- Upper half of a stage light's housing; it closes on the lower half at a level seam.
- Datum: x from the middle, y forward from the rear face, z up from the seam.
- Pivot axis at y = 115, z = 0: M8 studs, with 34 mm rubber washers bearing at x = ±103.5. A square nut, 13 across and 6.5 thick, sits at x = 91 to 97.5 each side and must not turn.
- M4 screws from below reach 7 mm past the seam at (±91, 134) and (±99, 221).
- Rear panel: 120 mm disc, 1 mm thick, flush, with M4 screws at x = ±44, z = 33.
- Inside: discs of up to 97 mm radius at y = 144 to 214, or 91.5 mm within 42 mm of the middle at y = 144. The heat sink's two feet stand on the seam at y = 193.5 to 206, out to x = ±107 and up to z = 20. Light leaves through a 179 mm circle.
- Air enters behind y = 144 (1,500 mm² or more) and leaves between 146 and 193. Openings stay under 12 mm.
- Indoors, handled roughly; 20,000 a year.

Pivot seats, nut pockets, screw bosses, vents and a panel seat in one piece point to pressure die casting, in A380 with 2.5 mm walls, powder coated. The seam is the parting face. Walls and screw bosses have 1.2° of draft, and all vents open along the pull; only the panel seat needs a slide from the rear.

Seven slots between ribs, nearly 60 mm long and at most 5.6 mm wide, give about 2,000 mm² of intake. Four louvres at each shoulder let the air out; they widen to about 6.4 mm.

Each pivot is half of a 37 mm boss, wider than its washer. Behind it, pocket walls stand about 0.4 mm off the nut's flats, so they close over the nut freely but keep it from turning.

The four seam bosses are tapped M4 to 8.5 mm, deeper than the screws reach. Two lugs behind the panel give 6 mm of thread. The front lip opens to 180 mm and hides the edges of the discs behind it.

CAD program (CadQuery, mm):

```python
"""Upper shell."""

import math
import cadquery as cq


def tan(degrees):
    return math.tan(math.radians(degrees))


LENGTH, PIVOT_Y = 234, 115
REAR_R, CREST_R, FRONT_R = 68.5, 100.5, 99.5
WALL, DRAFT = 2.5, 1.2
SCOOP_X, SCOOP_Y, SCOOP_R = 67.5, 89, 22
BAND_HALF, BAND_FLOOR_HALF, BAND_DEPTH, BAND_ROUND_Y, BAND_NOSE = 45, 40.5, 5.5, 120, 56
RIBS, RIB_PITCH, RIB_W, RIB_H = 10, 8, 2.4, 2.7
SLOTS, SLOT_Y0, SLOT_Y1 = 7, 9, 68
LOUVRE_Y, LOUVRE_PITCH, LOUVRE_W, LOUVRE_X0, LOUVRE_ENDS = 154, 10.5, 4.8, 49.5, (80, 86, 87, 87)
COLLAR_Y, COLLAR_R, COLLAR_FLAT, COLLAR_SLOPE = 190, 113, 99, 39.5
HORN_X, HORN_Z, HORN = 100, 44, 9  # the horns at the collar's front corners
MOUTH_R, GATE_W = 90, 80
PIVOT_D, PIVOT_X, STUD_HOLE = 37, 103.5, 8.6
NUT_X, NUT_AF, NUT_T = 97.5, 13, 6.5  # square nut DIN 557 M8
JOIN_BOSSES = [(91, 134), (99, 221)]
JOIN_TAP, JOIN_DRILL, BOSS_D = 8.5, 11, 8
SEAT_R, SEAT_OPENING_R, LUG_Y = 60.3, 56, 7
M4_CORE = 3.3
SHEET = 1
PANEL_SCREWS = [(x, z) for x in (-44, 44) for z in (-33, 33)]
SIDES = (-1, 1)


def flank(y, sunk=0):
    """Radius at y of the barrel, or of a skin sunk so far under it."""
    def outside(y):
        if y < PIVOT_Y:
            return CREST_R - (CREST_R - REAR_R) * (1 - y / PIVOT_Y) ** 2.5
        return CREST_R - (CREST_R - FRONT_R) * ((y - PIVOT_Y) / (LENGTH - PIVOT_Y)) ** 2
    return outside(y) - sunk * math.hypot(1, outside(y + 0.5) - outside(y - 0.5))


def crown(x, y, sunk):
    """The point of that skin over x, y."""
    return cq.Vector(x, y, math.sqrt(flank(y, sunk) ** 2 - x ** 2))


def barrel(sunk):
    rings = [
        cq.Workplane(cq.Plane((0, y, 0), (0, 0, -1), (0, 1, 0))).circle(flank(y, sunk)).val()
        for y in range(-6, LENGTH + 20, 16)
    ]
    return cq.Workplane(obj=cq.Solid.makeLoft(rings))


def drafted(x, y, w, l, r, z0, z1=CREST_R + 5, lean=DRAFT):
    """A block of w x l with round corners at z0, which widens toward z1 by lean degrees a side."""
    more = abs(z1 - z0) * tan(lean)
    outline = cq.Sketch().rect(w + 2 * more, l + 2 * more).vertices().fillet(r + more)
    return (
        cq.Workplane(cq.Plane((x, y, z1), (1, 0, 0), (0, 0, z0 - z1)))
        .placeSketch(outline)
        .extrude(abs(z1 - z0), taper=lean)
    )


def slab(y0, y1, rear_lean=DRAFT, z0=-5):
    """All that lies between two cross walls, which lean together from the seam."""
    top = CREST_R + 5
    rear = [(y0 + z * tan(rear_lean), z) for z in (top, z0)]
    front = [(y1 - z * tan(DRAFT), z) for z in (z0, top)]
    return cq.Workplane("YZ").polyline(rear + front).close().extrude(COLLAR_R + 5, both=True)


def collar(sunk):
    """The front collar: round cheeks, and flats that run out into the barrel."""
    flat = COLLAR_FLAT - sunk
    outline = (
        cq.Sketch()
        .rect(3 * COLLAR_R, 2 * flat * math.cos(math.radians(COLLAR_SLOPE)))
        .circle(COLLAR_R - sunk, mode="i")
        .rect(3 * COLLAR_R, 2 * flat, angle=-COLLAR_SLOPE, mode="i")
        .rect(3 * COLLAR_R, 2 * flat, angle=COLLAR_SLOPE, mode="i")
    )
    return (
        cq.Workplane("XZ")
        .placeSketch(outline)
        .extrude(-LENGTH - 5)
        .intersect(slab(COLLAR_Y + sunk, LENGTH + 9))
    )


def scoops(more):
    return [drafted(side * (SCOOP_X + 40), SCOOP_Y - 60, 80 + 2 * more, 120 + 2 * more, SCOOP_R + more, -6) for side in SIDES]


def band(more):
    """The sunk band along the crown, with sloping sides and a round nose."""
    def rim(sunk, z=None):
        inward = (BAND_HALF - BAND_FLOOR_HALF) * sunk / BAND_DEPTH - 1.3 * more
        half, nose = BAND_HALF - inward, BAND_NOSE - inward / 2
        side = [(half, -3 + (BAND_ROUND_Y + 3) * k / 8) for k in range(9)]
        end = [(half * math.cos(k * math.pi / 12), BAND_ROUND_Y + nose * math.sin(k * math.pi / 12)) for k in range(13)]
        runs = [
            [crown(x, y, sunk) if z is None else cq.Vector(x, y, z) for x, y in run]
            for run in (side, end, [(-x, y) for x, y in side[::-1]])
        ]
        edges = [cq.Edge.makeSpline(run, parameters=list(range(len(run)))) for run in runs]
        return cq.Wire.assembleEdges(edges + [cq.Edge.makeLine(runs[2][-1], runs[0][0])])

    low = BAND_DEPTH + more + 1
    block = cq.Solid.makeLoft([rim(low, 20), rim(low), rim(-1), rim(-1, CREST_R + 9)], True)
    return cq.Workplane(obj=block).cut(barrel(BAND_DEPTH + more))


def rib(x):
    top, root = BAND_DEPTH - RIB_H, BAND_DEPTH + WALL + 1.5
    corners = [(-RIB_W / 2, top), (RIB_W / 2, top), (RIB_W / 2 + 0.4, root), (-RIB_W / 2 - 0.4, root)]
    return cq.Solid.makeLoft([
        cq.Wire.makePolygon([crown(x + u, y, sunk) for u, sunk in corners], close=True)
        for y in range(-2, BAND_ROUND_Y + BAND_NOSE + 15, 15)
    ])


def axle(radius, y0, y1):
    """A cylinder on the beam axis."""
    return cq.Workplane(cq.Plane((0, y0, 0), (0, 0, -1), (0, 1, 0))).circle(radius).extrude(y1 - y0)


def pivot(diameter, length):
    """A cylinder on the pivot axis."""
    return (
        cq.Workplane(cq.Plane((-length / 2, PIVOT_Y, 0), (0, 0, -1), (1, 0, 0)))
        .circle(diameter / 2)
        .extrude(length)
    )


def gate_land(y0, y1):
    """The stretch of the front lip where the metal flows in and the runner is trimmed off"""
    stretch = cq.Workplane("XY").box(GATE_W, LENGTH, CREST_R, centered=False).translate((-GATE_W / 2, y0 - 1, 0))
    return axle(MOUTH_R + WALL, y0, y1).intersect(stretch)


def shell_outside():
    """A shell as the cavity and the rear slide form it, not yet hollow."""
    part = barrel(0).union(collar(0))
    for side in SIDES:
        part = part.union(drafted(side * HORN_X, LENGTH - HORN / 2, HORN + 1, HORN + 4, 1.5, HORN_Z, 20))
    for scoop in scoops(0):
        part = part.cut(scoop)
    pivots = pivot(PIVOT_D, 3 * PIVOT_X).intersect(
        drafted(0, PIVOT_Y, 2 * PIVOT_X - 0.5, 2 * PIVOT_D, 2, PIVOT_D / 2 + 1, -1, 0.7)
    )
    ribs = cq.Workplane("XY").newObject([rib(RIB_PITCH * (k - (RIBS - 1) / 2)) for k in range(RIBS)])
    part = (
        part.union(pivots)
        .cut(band(0))
        .cut(drafted(0, (SLOT_Y0 + SLOT_Y1) / 2, SLOTS * RIB_PITCH - 2, SLOT_Y1 - SLOT_Y0 - 2, 0.5, 40))
        .union(ribs)
    )
    for side in SIDES:
        for k, end in enumerate(LOUVRE_ENDS):
            part = part.cut(
                drafted(side * (LOUVRE_X0 + end) / 2, LOUVRE_Y + k * LOUVRE_PITCH, end - LOUVRE_X0, LOUVRE_W, 1, 40, lean=1)
            )
    return (
        part.intersect(slab(0, LENGTH, 0, 0))
        .cut(axle(SEAT_R, -1, SHEET))
        .union(gate_land(LENGTH - 3, LENGTH))
    )


def nut_pocket(side):
    """Walls that keep a pivot nut from turning, and a web just above it"""
    x = side * (NUT_X - NUT_T / 2)
    return (
        drafted(x + side * 3, PIVOT_Y, NUT_T + 2 * WALL + 6, NUT_AF + 2 * WALL, 2, 0)
        .cut(drafted(x - side * 0.25, PIVOT_Y, NUT_T - 1.3, NUT_AF - 1.1, 0.2, 50, -1))
        .union(drafted(x, PIVOT_Y, NUT_T + 3, 2, 0.5, NUT_AF / 2 + 0.3))
    )


def shell_room():
    """The room inside, as the core forms it."""
    part = barrel(WALL).union(collar(WALL))
    for scoop in scoops(WALL):
        part = part.cut(scoop)
    part = part.cut(band(WALL)).intersect(slab(SHEET + WALL, LENGTH - WALL))
    seat_opening = axle(SEAT_OPENING_R, SHEET, LUG_Y - 1)
    for x, z in PANEL_SCREWS:
        if z > 0:
            lug = drafted(x + math.copysign(10, x), LUG_Y - 5, 30, 10, 2, z - 5)
            part = part.cut(lug)
            seat_opening = seat_opening.cut(lug)
    part = part.union(seat_opening).union(axle(MOUTH_R, LENGTH - 9, LENGTH + 40))
    for side in SIDES:
        part = part.cut(nut_pocket(side))
    return part.union(pivot(STUD_HOLE, 2 * PIVOT_X + 10))


def join_places():
    return [(side * x, y) for x, y in JOIN_BOSSES for side in SIDES]


def boss(x, y, across):
    """A screw boss that stands on the seam and runs into the wall."""
    return drafted(x + math.copysign(6, x), y, across + 12, across, across / 2 - 0.1, 0, 70)


room = shell_room()
for x, y in join_places():
    room = room.cut(boss(x, y, BOSS_D))

panel_holes = (
    cq.Workplane("XZ", origin=(0, SHEET, 0))
    .pushPoints([(x, z) for x, z in PANEL_SCREWS if z > 0])
    .circle(2)  # M4
    .extrude(-(LUG_Y + 1))
)
join_taps = cq.Workplane("XY").pushPoints(join_places()).circle(2).extrude(JOIN_TAP)  # M4
join_drills = cq.Workplane("XY").pushPoints(join_places()).circle(M4_CORE / 2).extrude(JOIN_DRILL)

result = shell_outside().cut(room).cut(panel_holes).cut(join_taps).cut(join_drills)
```
